A toy robot's closed drive module needs one circuit board to carry its charger, radio and the control of two motors, 0.5 A each at 3.7 V. Sizes are in mm from a point on the centre line: x across, y rearward, z up from the tops of the supports.

- Supports: posts for 2.2 screws at (0, -0.5) and (0, -27.5); 2.2 rests at (±11, -3).
- Slide switch: three pins, 0.6 × 0.4, 2.54 apart along x about (-10, 0).
- Lead socket: four 0.5 square pins, 2 apart along x about (9.5, 0). A child pushes its plug in from above.
- Micro-USB window: rear wall, centred at x 0, z 2.6. The socket's mouth is centred 1.4 above its board.
- Walls: x ±18.5, y 10.4.
- Roof bosses: 5 across at (±14.3, 7.8), passing right down; 7.3 across at (±8, -20) and (±8, -36), ending at z 0.9. Block pins in them reach z 0.1.
- Dry indoor use; 50,000 a year.

The USB window settles the thickness: its centre is 2.6 above the supports and the socket's mouth 1.4 above the board, which leaves 1.2 mm. FR4 sheet of that thickness is etched, drilled and routed to outline.

The board is 35 × 41 mm. Its sides stay 1.0 clear of the walls and its rear edge 0.4. The front edge stops at y -31, 1.4 short of the front pair of bosses. Both rear corners are notched, 5.9 × 5.4, to pass the bosses there.

The bosses at y -20 fall inside the outline, and they and their pins reach below the board's top face. Two 8.0 holes clear them by 0.35 all round and leave 8 mm of board between.

Two 2.4 holes take the screws. The seven 0.8 holes pass the pins of switch and socket, whose diagonals are about 0.7. Both parts sit close to the rests, so a push on the plug goes into a post and hardly bends the board.

CAD program (build123d, mm):

```python
"""Main board."""

from build123d import *

M = 8.0  # hole and stud pitch
BEAM_W = 7.4
ROOF_HOLES = [(x, y) for x in (-M, M) for y in (-4.5 * M, -2.5 * M)]
BOARD_SCREWS = [(0, -0.5), (0, -27.5)]
SCREW_CLEAR = 2.4
BOARD_T = 1.2
BOARD_X = 17.5
BOARD_Y = (-31, 10)
BOARD_NOTCH = (11.6, 4.6)
SWITCH_AT = (-10, 0)
SOCKET_AT = (9.5, -0.55)
SOCKET_ROW = 0.55
CUT = Mode.SUBTRACT
ROOF_CLEAR = BEAM_W + 0.6
BOARD_OUTLINE = [(side * x, y) for side in (1, -1) for x, y in
                 [(BOARD_X, BOARD_Y[0]), (BOARD_X, BOARD_NOTCH[1]), BOARD_NOTCH, (BOARD_NOTCH[0], BOARD_Y[1])][::side]]
SWITCH_PINS = [(SWITCH_AT[0] + k * 2.54, SWITCH_AT[1]) for k in (-1, 0, 1)]
SOCKET_PINS = [(SOCKET_AT[0] + k * 2, SOCKET_AT[1] + SOCKET_ROW) for k in (-1.5, -0.5, 0.5, 1.5)]

with BuildPart() as board:
    with BuildSketch():
        Polygon(*BOARD_OUTLINE, align=None)
        with Locations(*[(x, y) for x, y in ROOF_HOLES if y > BOARD_Y[0]]):
            Circle(ROOF_CLEAR / 2, mode=CUT)
        with Locations(*BOARD_SCREWS):
            Circle(SCREW_CLEAR / 2, mode=CUT)
        with Locations(*SWITCH_PINS, *SOCKET_PINS):
            Circle(0.4, mode=CUT)
    extrude(amount=BOARD_T)

result = board.part
```
